- First gear of a small toy's drive, on the motor shaft. 60,000 a year.
- Datum: the motor's front face, measured outward along the shaft.
- Shaft: 2 mm across, 9 mm long, with a flat 0.5 mm from its axis that starts at 2.1 mm. The motor's bearing boss, 6.1 mm across, ends at 1.6 mm.
- Driven wheel: nylon, 40 teeth, module 0.5, 20 degree pressure angle, profile shift −0.4, 20.7 mm across the tips, its teeth thinned by 0.1 mm for backlash. Its face runs from 2.5 to 5.5 mm, and its axis is 12.5 mm from the shaft. The step must be 4:1.
- A fixed post of the gearbox lid ends at 7.3 mm, round the shaft.
- Load: 0.7 mN m at 6,800 rpm, in both directions, and up to 1.3 mN m when the drive is blocked.
- Closed gearbox, indoors; it must last without care.

A 4:1 step onto 40 teeth means 10 teeth, and a standard 10-tooth gear is undercut at the root. I shift the profile out by 0.4, which almost removes the undercut and matches the wheel's −0.4, so the 12.5 mm centre distance stays. The contact ratio is 1.47.

It is moulded in acetal, which runs well against the nylon wheel. The load is light: 1.3 mN m on a 2.5 mm pitch radius is about 0.5 N at the teeth.

The real risk is the bore. Only 1 mm of plastic lies between it and the tooth roots, and a press fit there would keep the pinion under tension until it split. So the bore is D-shaped and slips on, with 0.05 mm of play on the diameter, and the flat carries the torque.

A loose pinion needs end stops, and the step where the shaft's flat begins and the lid's post are already there. The pinion runs from 2.1 to 7.0 mm, so it clears the boss, floats by 0.3 mm and still covers the wheel's face. Each end of the bore has a 0.3 mm lead-in.

The model, in build123d:

```python
"""Motor pinion. It slips onto the shaft's flat, so that no press fit can split it; a post of the lid keeps it there.
It is drawn about z: the motor's front face lies at z = 15.5, and the shaft points toward -z."""

import math
from build123d import *

LONG_DRAFT = 0.6
FAR = 200
AXLE_D = 3
PRESSED = AXLE_D - 0.02
PIN_D = 2  # motor shaft
PIN_SEAT = PIN_D + 0.05
MODULE, SHIFT, BACKLASH = 0.5, 0.4, 0.1  # contact ratio 1.47, and over 1.1 with all the bearings' play
PINION_TEETH = 10
PINION_X = (8.5, 13.4)
MOTOR_FLAT = 0.5


def outline(*runs, grow=0):
    """A flat face. Each run is a corner, or a list of points that a smooth curve passes through; lines join the runs."""
    runs = [run if isinstance(run, list) else [run] for run in runs]
    edges = []
    for run, following in zip(runs, runs[1:] + runs[:1]):
        if len(run) > 1:
            edges.append(Edge.make_spline([Vector(p) for p in run]))
        if math.dist(run[-1], following[0]) > 1e-6:
            edges.append(Edge.make_line(run[-1], following[0]))
    if grow:
        edges = [edge if edge.geom_type in (GeomType.LINE, GeomType.CIRCLE) else Edge.make_spline([edge @ (k / 24) for k in range(25)]) for edge in Wire(edges).offset_2d(grow).edges()]
    return Face(Wire(edges))


def prism(face, axis, start, end, draft=0):
    """A flat face drawn out along an axis, widening by its draft; it is drawn in y and z, x and z, or x and y."""
    plane = {"x": Plane.YZ.offset(start), "y": Plane.XZ.offset(-start), "z": Plane.XY.offset(start)}[axis]
    way, face = Vector(*(end - start if a == axis else 0 for a in "xyz")), plane * face
    if not draft:
        return Solid.extrude(face, way)
    middle = face.center()
    wider = scale(face.outer_wire(), 1 + way.length * slope(draft) / face.outer_wire().distance_to(middle), about=middle, mode=Mode.PRIVATE)
    return Solid.make_loft([face.outer_wire(), Wire(wider.edges()).moved(Location(way))], ruled=True)


def block(x=(-FAR, FAR), y=(-FAR, FAR), z=(-FAR, FAR), root=None, draft=LONG_DRAFT):
    """A box between limits. With root ("-z", "+y", ...) it is a rib that thickens toward that side by its draft."""
    limits = [sorted(pair) for pair in (x, y, z)]
    if not root:
        return Solid.make_box(*(b - a for a, b in limits), Plane(tuple(a for a, b in limits)))
    k, way = "xyz".index(root[1]), 1 if root[0] == "+" else -1
    height = limits[k][1] - limits[k][0]
    wider = [(a - height * slope(draft), b + height * slope(draft)) for a, b in limits[:k] + limits[k + 1:]]
    corners = [[wider[0][i], wider[1][j]] for i, j in ((0, 0), (1, 0), (1, 1), (0, 1))]
    foot = Face(Wire.make_polygon([(*c[:k], limits[k][way > 0], *c[k:]) for c in corners]))
    up = Vector(*(-way * height if i == k else 0 for i in range(3)))
    return Solid.extrude_taper(foot if foot.normal_at().dot(up) > 0 else -foot, up, draft)


def turned(face, plane=Plane.XY):
    """A profile in radius and height, revolved about the plane's normal."""
    return plane * Solid.revolve(Plane.XZ * face, 360, Axis.Z)


def slope(degrees):
    return math.tan(math.radians(degrees))


def polar(r, degrees):
    return r * math.cos(math.radians(degrees)), r * math.sin(math.radians(degrees))


def spur(teeth):
    """Involute teeth of 20 degrees; pinions are shifted out, and wheels are shifted in, long in the tooth and thinned by the backlash."""
    shift, addendum, dedendum, thinning = (SHIFT, 1, 1.35, 0) if teeth < 17 else (-SHIFT, 1.1, 1.25, BACKLASH / MODULE)
    pitch, pressure = MODULE * teeth / 2, math.radians(20)
    base, root, tip = pitch * math.cos(pressure), pitch - MODULE * (dedendum - shift), pitch + MODULE * (addendum + shift)
    involute = lambda angle: math.tan(angle) - angle
    half = lambda r: math.degrees((math.pi / 2 + 2 * shift * math.tan(pressure) - thinning) / teeth + involute(pressure) - involute(math.acos(min(base / r, 1))))
    radii = [root, *(base + (tip - base) * k / 4 for k in range(5))]
    edges = []
    for k in range(teeth):
        at, following = k * 360 / teeth, (k + 1) * 360 / teeth
        up, down = ([polar(r, at + way * half(r)) for r in radii] for way in (-1, 1))
        edges += [Edge.make_spline([Vector(p) for p in up]), Edge.make_line(up[-1], down[-1]), Edge.make_spline([Vector(p) for p in down[::-1]]), Edge.make_line(down[0], polar(root, following - half(root)))]
    return Face(Wire(edges))


def shaft_bore(start, end, d=PRESSED):
    """The seat of a shaft, with a lead-in at each end."""
    r = d / 2
    return turned(outline((0, start), (r + 0.3, start), (r, start + 0.3), (r, end - 0.3), (r + 0.3, end), (0, end)))


with BuildPart() as pinion:
    add(prism(spur(PINION_TEETH), "z", *PINION_X))
    add(shaft_bore(*PINION_X, PIN_SEAT) & block(x=(-FAR, MOTOR_FLAT + 0.03)), mode=Mode.SUBTRACT)

result = pinion.part
```
